Two small motors lie end to end in an open channel of an indoor robot that gets rammed, and this part holds both down. Measured from the channel's middle at the height of the motors' tops, the motors reach from 14.8 to 30 on each side, their steel cans start at 16, and their tops are round; the channel is 11.5 wide and 54 long, its walls rise 8.5, and its floor has one M3 thread at the middle, from 9.5 down, which will pull with about 330 N. We need 300 a year.

One screw has to hold two motors, so the part is a beam, pulled down at the middle and resting on a can at each end. I mill it from 6061-T6 flat bar. At 50 long it covers 9 mm of each can. At 11.2 wide it has 0.15 to each wall, so it can't turn while the screw is tightened.

Each can carries 165 N, 16 from the screw. At the 3.4 hole, 7.8 of width remains, 3.5 thick over the shallow relief on the underside: 165 x 16 x 6/(7.8 x 3.5²) = 166 MPa, against about 240 for the alloy. A strip 3 thick would have 2.5 there and reach 325 MPa, so it is 4. The relief is 9 across and 0.5 deep.

The model, in build123d:

```python
"""Clamp strip."""

from build123d import *

M3_CLEAR = 3.4
STRIP_L, STRIP_W, STRIP_T = 50, 11.2, 4
RELIEF_D, RELIEF_DEPTH = 9, 0.5  # on the strip's underside
UP = (Align.CENTER, Align.CENTER, Align.MIN)

with BuildPart() as strip:
    with BuildSketch():
        Rectangle(STRIP_L, STRIP_W)
        Circle(M3_CLEAR / 2, mode=Mode.SUBTRACT)
    extrude(amount=STRIP_T)
    Cylinder(RELIEF_D / 2, RELIEF_DEPTH, align=UP, mode=Mode.SUBTRACT)

result = strip.part
```
